In a robot's lift column a 16 mm thick aluminium drive plate, 136.4 mm square with 17 mm corner chamfers and a 1 mm chamfer around its top, is screwed inside an extruded aluminium tube that measures 138 mm inside with equal corners. Because extrusions vary, the gap on each of three sides comes out between 0.2 and 1.4 mm, nominally 0.8, and has to be filled so that the plate sits in the middle. Two M5 screws pass through the tube on each side, at plate mid-height and 47 mm either way from the side's centre. The filler must go in from below with these screws loosely in place, and then bear their clamping while the plate carries up to 2,750 N. Three are fitted to each of 100 columns a year.

A filler that is picked to measure should come from sheet sold in fine thickness steps. Stainless shim stock is, and it doesn't rust between the two aluminium parts. The nominal piece is 0.8 mm thick, cut by laser with no other work.

It is 103 mm long, so it lies within the tube's 104 mm flat between the corners. Two slots 5.5 mm wide open at the top edge. The shim can thus be pushed up around the loose screws, and changed for another thickness without taking them out.

The top edge stops 7 mm above the screws, where the plate's chamfer starts. The shim is 20 mm high, so 5 mm hang out below the plate to hold it by. Once the screws are tight, it is only squeezed flat, and the six screws share 2,750 N at about 460 N each.

The model, in build123d:

```python
"""Plate shim. It goes up between drive plate and section, with its slots about the two screws; y = 0 is their height."""

from build123d import *

DRIVE_PLATE = 16
DRIVE_SCREW_X = 47
PLATE_SHIM, PLATE_SHIM_SIZE, PLATE_LEAD_IN = 0.8, (103, 20), 1  # chosen for each of three sides from 0.2 to 1.4, to centre the drive plate in the section as extruded
CLEARANCE = {2.5: 2.9, 3: 3.4, 4: 4.5, 5: 5.5, 6: 6.6, 8: 9, 10: 11, 12: 13.5}

length, height = PLATE_SHIM_SIZE
with BuildPart() as shim:
    with BuildSketch():
        with Locations((0, DRIVE_PLATE / 2 - PLATE_LEAD_IN)):
            Rectangle(length, height, align=(Align.CENTER, Align.MAX))
        with Locations((0, height / 2)), GridLocations(2 * DRIVE_SCREW_X, 0, 2, 1):
            SlotCenterToCenter(height, CLEARANCE[5], rotation=90, mode=Mode.SUBTRACT)
    extrude(amount=PLATE_SHIM)

result = shim.part
```
